Customers fit their own servo to our gearbox. This part squeezes a slit hub, 23.97 outside, onto the motor's plain 19 mm shaft. It must hold 34 N m, the worst case in a sudden stop, and come loose again for a motor change.

From the motor face, the hub offers 6 to 22, where it has a step. The motor adapter around it has a 60 bore. The only access is a 9 mm hole through the adapter's side, 14 from the motor face; its axis passes 19 from the centreline. A 5 mm hexagon key must reach through it.

The part turns at 3,000 rpm, at most 6,000, so it needs to be in balance. The space is dry. We need 3,000 a year.

The access hole sets the screw: an M6 cap screw with a 5 mm key, lying across the ring 19 from its centre. One 1.5 slit lets it close.

The ring is 42CrMo4, 52 x 16, bored 24. At the slit, that leaves 4 of steel inside and outside the screw's thread. The screw must be class 12.9, as an 8.8 takes only about 10 N m. At 14 N m the screw pulls about 14 / (0.2 × 0.006) = 11.7 kN. With friction at 0.11, 2π × 0.11 × 11.7 kN × 9.5 mm gives about 77 N m, less what bending the ring takes. That is twice the need, still to be tested.

The head sits in a pocket open to the rim. It stands about 1 proud of the 52 diameter and clears the adapter by 3.

Slit and pocket make one side light. Three 6 mm holes at radius 19, opposite, restore the balance. The ring is turned, then milled, drilled, tapped and slit.

The part in CadQuery (millimetres):

```python
"""Clamp ring; z = 0 is its middle, 14 from the motor face, and +z points away from the motor."""

import math
import cadquery as cq

EDGE, LEAD_IN = 0.3, 0.5  # chamfers of the bore; of the rim
HUB_D = 24
SLIT_W = 1.5
CLAMP_D = 52
CLAMP_T = 16
CLAMP_THREAD = 6
CLAMP_SCREW_X = -19
CLAMP_SEAT_Y = 7
CLAMP_HOLE_D = 6.6
CLAMP_HEAD_D = 11.1
BALANCE_D, BALANCE_R, BALANCE_ANGLES = 6, 19, (-44, -15, 14)  # these holes balance the slit and the screw's pocket

BALANCE_HOLES = [
    (BALANCE_R * math.cos(math.radians(angle)), BALANCE_R * math.sin(math.radians(angle)))
    for angle in BALANCE_ANGLES
]

ring = (
    cq.Workplane("XY")
    .circle(CLAMP_D / 2)
    .circle(HUB_D / 2)
    .extrude(CLAMP_T / 2, both=True)
    .faces("<Z or >Z")
    .edges(cq.selectors.RadiusNthSelector(1))
    .chamfer(LEAD_IN)
    .faces("<Z or >Z")
    .edges(cq.selectors.RadiusNthSelector(0))
    .chamfer(EDGE)
)

balance_holes = cq.Workplane("XY").pushPoints(BALANCE_HOLES).circle(BALANCE_D / 2).extrude(CLAMP_T, both=True)

# the XZ workplane faces -y, so a negative extrusion runs towards +y
screw_axis = cq.Workplane("XZ", origin=(CLAMP_SCREW_X, 0, 0))
thread = screw_axis.circle(CLAMP_THREAD / 2).extrude(CLAMP_D / 2, both=True)
clearance = cq.Workplane("XZ", origin=(CLAMP_SCREW_X, 0, 0)).circle(CLAMP_HOLE_D / 2).extrude(-CLAMP_D)

# a pocket for the screw's head, open to the rim
pocket = (
    cq.Workplane("XZ", origin=(CLAMP_SCREW_X, CLAMP_SEAT_Y, 0))
    .center(-CLAMP_D / 2, 0)
    .slot2D(CLAMP_D + CLAMP_HEAD_D, CLAMP_HEAD_D)
    .extrude(-CLAMP_D)
)

slit = cq.Workplane("XY").box(CLAMP_D, SLIT_W, CLAMP_T).translate((-CLAMP_D / 2, 0, 0))

result = ring.cut(balance_holes).cut(thread).cut(clearance).cut(pocket).cut(slit)
```
